The far end of a valve's air cylinder needs a cover that holds the return spring and lets the spring's side breathe as the 80 mm piston moves 25 mm. The cylinder ends in a flat ring, 98 mm outside and 64 mm inside; the spring is 60 mm outside, and its end must be held 4 mm within that ring; four M8 screws on an 82 mm square, centred on the cylinder, pass outside it and pull the cover toward the valve's body. With the valve open, spring and piston stop together push the cover outward with 2.9 kN, in room air; yearly need is 30.

Four screws standing outside a round cylinder lead to a square cover, 100 x 100 mm, milled from aluminium 6061-T6 plate with four 9 mm holes. A round spigot, 63.9 mm across and 4 mm long, enters the cylinder's 64 mm bore, centres the cover and puts the spring's seat at its depth. The plate is 8 mm thick. Taken as a strip between the screw rows, with the whole load in the middle and no help from the spigot, it sees (2900 × 82/4) / ((100 − 4) × 8²/6) = 58 MPa, which this alloy carries easily. A 4 mm hole through the centre is the vent. Each stroke displaces about π/4 × 80² × 25 = 0.13 litre, and without the hole this air would be trapped and would work against the piston.

CAD program (build123d, mm):

```python
"""Valve cap."""

from build123d import *

X = Vector(1, 0, 0)
Y = Vector(0, 1, 0)
Z = Vector(0, 0, 1)
SIDES = (-1, 1)
CLEAR = {3: 3.4, 4: 4.5, 5: 5.5, 6: 6.6, 8: 9}
VALVE = 100
VALVE_SCREWS = 82
VALVE_VENT = 4
SPIGOT, SPIGOT_PLAY = 4, 0.1
SPRING_ROOM = 64
VALVE_CAP = 8


def spot(at, way=Z, across=None):
    """A place whose z lies along way and whose x lies along across."""
    way = Vector(way)
    return Location(Plane(Vector(at), x_dir=across if across is not None else Y if abs(way.X) > 0.9 else X, z_dir=way))


def corners_of(size, at=(0, 0, 0), way=Z):
    return [(spot(at, way) * Pos(s * size[0] / 2, t * size[1] / 2)).position for s in SIDES for t in SIDES]


def span(middle, size):
    return middle - size / 2, middle + size / 2


def mean(ends):
    return (ends[0] + ends[1]) / 2


def extent(ends):
    return abs(ends[1] - ends[0])


def block(xs, ys, zs, mode=Mode.ADD, r=0, along=Axis.Z):
    """A box between limits; a single number is a centred size. r rounds the edges along one axis."""
    limits = [v if isinstance(v, tuple) else span(0, v) for v in (xs, ys, zs)]
    with BuildPart(mode=Mode.PRIVATE) as box:
        with Locations(tuple(map(mean, limits))):
            Box(*map(extent, limits))
        if r:
            fillet(box.edges().filter_by(along), r)
    add(box.part, mode=mode)


def boss(d, at, way, long, mode=Mode.ADD):
    with Locations(*[spot(p, way) for p in (at if isinstance(at, list) else [at])]):
        Cylinder(d / 2, long, align=(Align.CENTER, Align.CENTER, Align.MIN), mode=mode)


def holes(d, at, way, deep):
    boss(d, at, way, deep, Mode.SUBTRACT)


def disc(d, z0, z1, mode=Mode.ADD):
    boss(d, (0, 0, min(z0, z1)), Z, abs(z1 - z0), mode)


def bore(d, z0, z1):
    disc(d, z0, z1, Mode.SUBTRACT)


VALVE_BOLTS = corners_of((VALVE_SCREWS, VALVE_SCREWS))

with BuildPart() as p:
    block(VALVE, VALVE, (0, VALVE_CAP))
    disc(SPRING_ROOM - SPIGOT_PLAY, -SPIGOT, 0)
    bore(VALVE_VENT, -SPIGOT, VALVE_CAP)
    holes(CLEAR[8], VALVE_BOLTS, Z, VALVE_CAP)

result = p.part
```
